In a robot's shoulder, an 80 mm round motor drive board needs a carrier that also takes the heat of its two power stages into the cast housing; 600 are needed a year. With the origin at the board's centre and y pointing away from the column, the housing offers a flat rim with M3 threads at about (±49, −35) and (0, 65), the board stands 6 mm above that rim on three M3 spacers of 4.2 mm shank at (0, −35) and (±30.3, 17.5), and thermal pads of 18 × 30 mm lie under it at (±22, −2.5). Cables with their grommet come up through the middle in a 21.4 mm hole, and a fuse with bare live caps hangs from the board at (8.6, 23.4).

Heat has to spread from two pads and leave at three screws, so the carrier is a flat aluminium plate: 5052, 2 mm thick, cut by laser and tumbled to take off the edges.

An 82 mm disc covers the whole board, and three arms, 7 mm wide, run out to the housing's rim. At 2 mm thick the plate leaves 4 mm under the board, which the pads fill.

The middle hole is 21.4 mm, so the grommet's barb catches under its edge. The spacers are pressed into three 4.2 mm holes.

Under the fuse I cut a window of 8 × 11.5 mm with rounded corners, so no earthed metal faces its bare caps. It lies beside the pads' area and costs little of the heat path. With no bends, the outline holds every feature in one cut.

The model, in CadQuery:

```python
"""Shoulder heat plate: x and y start at the board's centre, z = 0 is the housing's rim, 6 mm below the board."""

import math
import cadquery as cq

CLEAR = 0.3
CLEARANCE = {2: 2.4, 2.5: 2.9, 3: 3.4, 4: 4.5, 6: 6.6}


class SHOULDER:
    column = 58.5
    waist = 0
    height = 131
    mouth = 58.5
    length = 78
    head = 65.5
    rim = 43
    tilt = 28
    front = (62, 23)
    back = (66, 42)
    side = (38, 14)
    screw = 3
    notches = (0, 90, -90)
    board = 80
    board_hole = 22
    board_circle = 70


PLATE_SCREWS, BOARD_POSTS = (55, -55, 180), (-90, 30, 150)  # degrees: round the rim from the column's side, and round the board from +x
HEAT_PLATE = 2
PLATE_ARM = 8
STANDOFF = 4.2
FUSE_REACH, FUSE_WINDOW = 6.2, (8, 11.5, 2)  # from the outlet's plus pin to its fuse
SCREW_INSET = 7.5
FOOT = 6
GASKET_EAR = FOOT / 2 + 3.2


def polar(radius, angle):
    return radius * math.cos(math.radians(angle)), radius * math.sin(math.radians(angle))


def in_housing(h, x, y, z, wall):
    """Whether a point lies in the barrel, the column or the blend between them, wall under the skin."""
    tilt = math.radians(h.tilt)
    past = math.hypot(1.6 * max((y - h.rim) * math.cos(tilt) - z * math.sin(tilt) - 5, 0), 2 * max(y - h.rim - 0.85 * h.head * math.tan(tilt), 0))
    swell = h.head - (h.head - h.mouth) * (min(y - 15, 0) / (h.length + 15)) ** 2
    column = h.column - h.waist * math.cos(math.pi / 2 * min(max(z, 0) / h.height, 1) ** 3) ** 2
    off_barrel, off_column = math.hypot(x, z, past) - swell + wall, math.hypot(x, y, 2 * min(z - 15, 0) ** 2 / h.head) - column + wall
    lean = y * y / (x * x + y * y + 1e-9)
    up, out = (s + (k + wall - s) * lean for s, k in zip(h.side, h.front if y < 0 else h.back))
    return max(1 - off_barrel / up, 0) ** 2.7 + max(1 - off_column / out, 0) ** 2.7 > 1


def to_skin(h, start, way, wall):
    (x, y, z), (dx, dy, dz), near, far = start.toTuple(), way.toTuple(), 0, 200
    while far - near > 1e-4:
        s = (near + far) / 2
        near, far = (s, far) if in_housing(h, x + dx * s, y + dy * s, z + dz * s, wall) else (near, s)
    return start + way * near


def rim(h):
    """The housing's flat rim: z points out of the housing, y away from the column."""
    tilt = math.radians(h.tilt)
    return cq.Plane(origin=(0, h.rim, 0), xDir=(1, 0, 0), normal=(0, math.cos(tilt), -math.sin(tilt)))


def rim_places(h, angles, inset=SCREW_INSET):
    """Points inset from the rim; 0 degrees is the side of the column."""
    seat = rim(h)
    ways = [seat.xDir * math.sin(math.radians(a)) - seat.yDir * math.cos(math.radians(a)) for a in angles]
    return [(round(p.x, 1), round(p.y, 1)) for p in (seat.toLocalCoords(to_skin(h, seat.origin, way, inset)) for way in ways)]


def plate_places(h):
    return rim_places(h, PLATE_SCREWS, SCREW_INSET + 0.5)


def board_posts(h):
    return [(round(x, 2), round(y, 2)) for x, y in (polar(h.board_circle / 2, a) for a in BOARD_POSTS)]


def fuse_place():
    """On the large board's underside, behind the outlet's plus pin."""
    kind, radius, angle = LARGE_SOCKETS["power out"]
    x, y = polar(radius, angle)
    dx, dy = polar(kind["pitch"] / 2, angle - 90)
    return round(x + dx, 2), round(y + dy + FUSE_REACH, 2)


POWER = dict(pitch=5)
LARGE_SOCKETS = {"power out": (POWER, 19, 71)}

h = SHOULDER

# A disc under the board, with three arms out to the rim's ledge
plate = cq.Workplane("XY").circle(h.board / 2 + 1).extrude(HEAT_PLATE)
for x, y in plate_places(h):
    arm = (
        cq.Workplane("XY")
        .center(x / 2, y / 2)
        .slot2D(math.hypot(x, y) + PLATE_ARM - 1, PLATE_ARM - 1, math.degrees(math.atan2(y, x)))
        .extrude(HEAT_PLATE)
    )
    plate = plate.union(arm)

plate = (
    plate
    .pushPoints([(0, 0)]).circle(h.board_hole / 2 - CLEAR).cutBlind(HEAT_PLATE)
    .pushPoints(board_posts(h)).circle(STANDOFF / 2).cutBlind(HEAT_PLATE)
    .pushPoints(plate_places(h)).circle(CLEARANCE[h.screw] / 2).cutBlind(HEAT_PLATE)
    .pushPoints(rim_places(h, h.notches)).circle(GASKET_EAR + 0.1).cutBlind(HEAT_PLATE)
)

# A window where the fuse's bare caps would face the plate
width, length, corner = FUSE_WINDOW
window = (
    cq.Workplane("XY")
    .box(width, length, HEAT_PLATE, centered=(True, True, False))
    .edges("|Z").fillet(corner)
    .translate((*fuse_place(), 0))
)

result = plate.cut(window)
```
